Background: a one-gram robot lifts its motor on folding legs. Each link of the two side legs is a sheet of film between two stiff skins. This is the skin, and 160 are needed a year.

Requirements, measured from the hinge line at one end (x = 0):

- The second hinge line is at x = 20.5. The link is 10 mm wide, like the plate and knee that it joins.
- Each hinge line has five fields of 2 mm. Film webs with 0.45 mm of free length, centred on the line, fill the outer two and the middle one; at the plate the outer webs stop 0.37 mm short of the link's edges.
- The neighbour's skin ends 0.225 mm short of the line in those three fields and 0.45 mm short in the other two.
- The motor's line pulls with 0.3 N, about 8.5 mm from the carriage's centre of mass. Each side leg bears half of that pitching moment, about 1.3 N mm.
- At most 15 mg a piece.
- Sheet from stock, without press tools.

A full rectangle of 0.122 mm phenolic laminate would weigh 34 mg, over twice what is allowed. A window of 18.3 x 7.4 mm brings it down to about 11 mg. Material stays at the edges, where it resists the pitching moment best: 1.3 mm along each side and up to 1.1 mm at the ends. The film between the two skins closes the window and carries shear across it.

Both ends are castellated. Three fields are cut back by 0.225 mm, which gives the webs their free length. In the other two fields a tooth 1.9 mm wide runs right up to the hinge line, as the neighbour is cut back further there. The rows of teeth therefore nearly meet, while each web still bends over its full 0.45 mm.

Laser cutting gives this outline from flat sheet without tools. The two ends are alike, so the skin can't be fitted the wrong way round.

The model, in CadQuery:

```python
"""Wide link skin."""

import cadquery as cq

SKIN_T = 0.122
PLATE_L = 10
LINK_L = 20.5  # hinge line to hinge line
WIDE = PLATE_L  # the two side legs
NARROW = 4.7  # the rear leg
BORDER = {WIDE: 1.3, NARROW: 1.0}  # frame beside the window
END_BORDER = 1.1
FIELDS = 5
FLEX_L = 0.45  # free film between the skins
TOOTH_PLAY = 0.1  # both sides of a tooth together


def hinge_gaps(width):
    """The castellated gaps in the skin along the hinge lines at both ends of the link."""
    pitch = width / FIELDS
    return (
        cq.Workplane("XY", origin=(LINK_L / 2, 0, 0))
        .rarray(LINK_L, 2 * pitch, 2, FIELDS // 2 + 1)
        .rect(FLEX_L, pitch + TOOTH_PLAY)
        .extrude(SKIN_T)
    )


width = WIDE

skin = (
    cq.Workplane("XY", origin=(LINK_L / 2, 0, 0))
    .rect(LINK_L, width)
    .rect(LINK_L - 2 * END_BORDER, width - 2 * BORDER[width])
    .extrude(SKIN_T)
    .cut(hinge_gaps(width))
)

result = skin
```
